Each half of a drone's tailplane ends in a rounded tip, which also keeps two loose carbon rods from sliding out.

Datum: elevator hinge axis at the tailplane's end face.
- End face: symmetric section, chord 128, nose 81 ahead, trailing edge 47 behind, 13.1 thick. Ahead of the elevator it is open, with a land 1.8 wide round its edge for glue.
- Two 4 mm rods stand 13 out of the face, at 0 and 50 ahead.
- The rods run across the whole tail. Between 20 and -10 °C the tail shrinks about 1 mm against them, and they must not push the tips off.
- The elevator ends 0.6 inside the face and must not be touched.
- One pattern should serve left and right.
- Knocks from grass; air load about 1 N.
- 100 a year.

The rods must be trapped but never squeezed. Each gets a blind socket of 4.3 bore, 14.1 deep before its closing cone, against 13 of rod. With the cone, that leaves about 1.7 at each end of the tail, well over the 1 mm of shrinkage.

The section is symmetric, so I keep the tip symmetric too. Turned over, the same piece fits the other side.

It reaches 30 outboard. The nose sweeps back by 30 and the height falls to 30%, so grass slides off. The last 4.5 is solid, where it gets knocked.

The rest is a thin shell of foamed PLA on a flat 0.9 rib, which takes the glue and has a vent. The rib lies on the print bed, and the cones and the gabled nose of the hollow close without support.

CAD program (build123d, mm):

```python
"""Tailplane tip. x forward, y outboard, z up. The hinge axis meets the tailplane's end face at (55, 204, 0)."""

from math import atan2, copysign, cos, pi, radians, sin, sqrt, tan
from build123d import *

SKIN = 0.6
RIB = 0.9
PLATE = 1.2
PLAY = 0.3  # on diameter, round carbon that slides in
ROOF = 1.2  # rise over run of every roof that prints without support
LENGTH = 1236
EDGE = 1.0  # thickness of trailing edges
TAIL_Y = 33
TAIL_SPAN = 204
TAIL_ROOT, TAIL_END = (188, 180, 0.10), (136, 128, 0.10)
TAIL_TIP = [(TAIL_SPAN, 0, 0, 1, 0), (213, -3, 0, 0.94, 0), (222, -9, 1, 0.76, 0), (229, -18, 3, 0.52, 0), (234, -30, 5, 0.28, 0)]
ROD_D = 4
ROD_END = 0.4  # chamfer on the carbon, which is sanded to length in a dry fit
END_PLAY = 1.5  # beyond the outer ends of the carbon in wings and tailplane, as the prints shrink in the cold and it does not
TAIL_ROD_L = 500
TAIL_HINGE_X = 55
COVE_GAP = 0.8
TAIL_SPAR_AHEAD = 50


def between(rows, x):
    """The row at x, on smooth curves through the rows that never overshoot them."""
    k = max(i for i in range(len(rows) - 1) if rows[i][0] <= x or i == 0)
    rate = lambda i, c: (rows[i + 1][c] - rows[i][c]) / (rows[i + 1][0] - rows[i][0])

    def slope(i, c):
        before, after = rate(max(i - 1, 0), c), rate(min(i, len(rows) - 2), c)
        return 2 * before * after / (before + after) if before * after > 0 else 0

    step = rows[k + 1][0] - rows[k][0]
    t = (x - rows[k][0]) / step
    return [(1 - t) ** 2 * ((1 + 2 * t) * rows[k][c] + t * step * slope(k, c)) + t * t * ((3 - 2 * t) * rows[k + 1][c] + (t - 1) * step * slope(k + 1, c)) for c in range(len(rows[0]))]


FOIL_STEPS = 16
CHORDWISE = [(1 - cos(0.93 * pi * k / FOIL_STEPS)) / (1 - cos(0.93 * pi)) for k in range(-FOIL_STEPS, FOIL_STEPS + 1)]


def aerofoil(nose, chord, camber, thickness, incidence):
    """Points of a NACA four-digit section with its camber at 40%: from the trailing edge over the top and back along the underside."""
    points = []
    for k, s in enumerate(CHORDWISE):
        half = 5 * thickness * chord * (0.2969 * sqrt(s) - 0.126 * s - 0.3516 * s**2 + 0.2843 * s**3 - 0.1036 * s**4) + EDGE / 2 * s
        middle = camber * chord * (1 - ((s - 0.4) / (0.4 if s < 0.4 else 0.6)) ** 2)
        points.append(Vector(nose) + Vector(-s * chord, 0, middle + copysign(half, FOIL_STEPS - k) - s * chord * tan(radians(incidence))))
    return tuple(points)


def stabiliser(root, end, span):
    return tuple(aerofoil((x, y, 0), chord, 0, thickness, 0) for (x, chord, thickness), y in ((root, 0), (end, span)))


TAIL = stabiliser(TAIL_ROOT, TAIL_END, TAIL_SPAN)


def section(panel, y):
    root, tip = panel
    return [a + (b - a) * ((y - root[0].Y) / (tip[0].Y - root[0].Y)) for a, b in zip(root, tip)]


def inside(points, inset):
    """The section within a wall. It ends short of the trailing edge."""
    if not inset:
        return points
    moved = []
    for k in range(1, len(points) - 1):
        along = (points[k + 1] - points[k - 1]).normalized()
        room = 0.35 * abs(points[k].Z - points[-1 - k].Z)
        moved.append(points[k] + Vector(along.Z * inset, 0, -copysign(min(abs(along.X) * inset, room), along.X)))
    return moved


def outline(points):
    return Wire([Edge.make_spline(list(points), parameters=list(range(len(points)))), Edge.make_line(points[-1], points[0])])


def pointed(points, skip=3):
    """The same with a gabled nose, which closes by itself as it sweeps back, printed with the rib on the bed."""
    nose = len(points) // 2
    top, bottom = points[: nose - skip + 1], points[nose + skip :]
    corners = [top[-1], *[points[nose] + Vector(-2.5, 0, way * 0.4) for way in (1, -1)], bottom[0]]
    curves = [Edge.make_spline(side, parameters=list(range(len(side)))) for side in (top, bottom)]
    return Wire([curves[0], *map(Edge.make_line, corners, corners[1:]), curves[1], Edge.make_line(bottom[-1], top[0])])


def reshaped(points, y, nose, tail, factor, lift, droop=0.0, reach=1.0):
    """A section of a fairing or tip: the nose (over that share of the chord) and the tail moved, the height scaled about the camber line, the nose drooped."""
    moved = []
    for k, (p, s) in enumerate(zip(points, CHORDWISE)):
        base = (p.Z + points[-1 - k].Z) / 2 + copysign(EDGE / 2 * s, FOIL_STEPS - k)
        share = 1 - s if reach == 1 else max(1 - s / reach, 0) ** 2
        moved.append(Vector(p.X + nose * share + tail * s, y, base + (p.Z - base) * factor + lift - droop * (1 - s)))
    return moved


def heights(panel, x, y):
    """Underside and top of a panel at a place."""
    curve, found = Edge.make_spline(section(panel, y), parameters=list(range(len(CHORDWISE)))), []
    for tail in (1.0, 0.0):
        nose = 0.5
        for _ in range(24):
            point = curve @ ((nose + tail) / 2)
            nose, tail = ((nose + tail) / 2, tail) if point.X > x else (nose, (nose + tail) / 2)
        found.append(point.Z)
    return found


def block(x0, x1, y0=-120, y1=120, z0=-10, z1=250):
    return Solid.make_box(x1 - x0, y1 - y0, z1 - z0, Plane((x0, y0, z0)))


def roofed(d, start, end):
    """A round with a cone on its end: a blind bore, or the sleeve round one, that prints without support."""
    way = Vector(end) - Vector(start)
    with BuildPart() as solid:
        with BuildSketch(Plane.XZ):
            Polygon((0, 0), (d / 2, 0), (d / 2, way.length), (0.2, way.length + d / 2 * ROOF), (0, way.length + d / 2 * ROOF), align=None)
        revolve(axis=Axis.Z)
    return Plane(start, z_dir=way) * solid.part


OUTBOARD = Rot(-90, 0, 0)


class Hinge:
    """A hinge line midway between the skins of a panel, with the radius and slope of the round nose on it."""

    def __init__(self, panel, *ends):
        self.panel, self.ends = panel, []
        for x, y in ends:
            low, high = heights(panel, x, y)
            slope = atan2(sum(heights(panel, x + 5, y)) - sum(heights(panel, x - 5, y)), 20)
            self.ends.append((Vector(x, y, round((low + high) / 2, 2)), (high - low) / 2 * cos(slope), round(slope, 4)))
        self.axis = (self.ends[1][0] - self.ends[0][0]).normalized()

    def nose(self, y):
        share = (y - self.ends[0][0].Y) / (self.ends[1][0].Y - self.ends[0][0].Y)
        centre, radius, slope = (a + (b - a) * share for a, b in zip(*self.ends))
        return centre, radius, Vector(cos(slope), 0, sin(slope)), Vector(-sin(slope), 0, cos(slope))

    def at(self, y):
        return self.nose(y)[0]

    def cove(self, y0, y1, grow=0.0):
        """The room that the surface swings in."""
        wires = []
        for y in (y0, y1):
            centre, radius, ahead, up = self.nose(y)
            reach = radius + COVE_GAP + grow
            high = radius - SKIN - 2 * grow
            lip = sqrt(reach**2 - high**2)
            top, under = (centre + ahead * lip + up * way * high for way in (1, -1))
            corners = [top, top + (0, 0, 20), top + (-95, 0, 20), under + (-95, 0, -25), under + (0, 0, -25), under]
            wires.append(Wire([*map(Edge.make_line, corners, corners[1:]), Edge.make_three_point_arc(corners[-1], centre + ahead * reach, corners[0])]))
        return Solid.make_loft(wires, ruled=True)

    def surface(self, y0, y1, inset=0.0):
        """The moving surface, or the room in it."""
        wires = []
        for y in (y0, y1):
            centre, radius, ahead, up = self.nose(y)
            edge = section(self.panel, y)
            top, under = [centre + up * (radius - inset)], [centre - up * (radius - inset)]
            for share in (0.3, 0.6, 0.88):
                x = centre.X + (edge[0].X - centre.X) * share
                low, high = heights(self.panel, x, y)
                top.append(Vector(x, y, high - inset))
                under.append(Vector(x, y, low + inset))
            if not inset:
                top.append(edge[0])
                under.append(edge[-1])
            round_nose = Edge.make_three_point_arc(under[0], centre + ahead * (radius - inset), top[0])
            wires.append(Wire([Edge.make_spline(top), Edge.make_line(top[-1], under[-1]), Edge.make_spline(under[::-1]), round_nose]))
        return Solid.make_loft(wires, ruled=True)


TAIL_HINGE = Hinge(TAIL, (TAIL_HINGE_X, 0), (TAIL_HINGE_X, TAIL_SPAN))


def tip_shell(panel, rows, solid_end, sockets, vent):
    """A hollow tip on a flat rib, with a blind socket (diameter, mouth, floor) for each rod that it traps."""
    y0, y1 = rows[0][0], rows[-1][0]
    sections = [reshaped(section(panel, y0), *between(rows, y0 + (y1 - y0) * k / 10)) for k in range(11)]
    with BuildPart() as room:
        add(Solid.make_loft([pointed(inside(points, SKIN + 0.05)[1:-1]) for points in sections]))
        add(block(-50, LENGTH, y0 + RIB, y1 - solid_end, -50, 250), mode=Mode.INTERSECT)
        add([roofed(d + 2 * PLATE, mouth, end) for d, mouth, end in sockets], mode=Mode.SUBTRACT)
    with BuildPart() as tip:
        add(Solid.make_loft([outline(points) for points in sections]))
        add(room.part, mode=Mode.SUBTRACT)
        add([roofed(*socket) for socket in sockets], mode=Mode.SUBTRACT)
        with Locations(Pos(vent, y0, sum(heights(panel, vent, y0)) / 2) * OUTBOARD):
            Hole(3.5, 2 * RIB)
    return tip.part


hinge = TAIL_HINGE
rows = TAIL_TIP
solid_end = 4.5
rod_end = TAIL_ROD_L / 2 - TAIL_Y + END_PLAY

x, y = hinge.at(0).X, rows[0][0]
sockets = [(ROD_D + PLAY, (u, y - 1, 0), (u, rod_end - ROD_END, 0)) for u in (x, x + TAIL_SPAR_AHEAD)]

result = tip_shell(hinge.panel, rows, solid_end, sockets, x + TAIL_SPAR_AHEAD / 2)
```
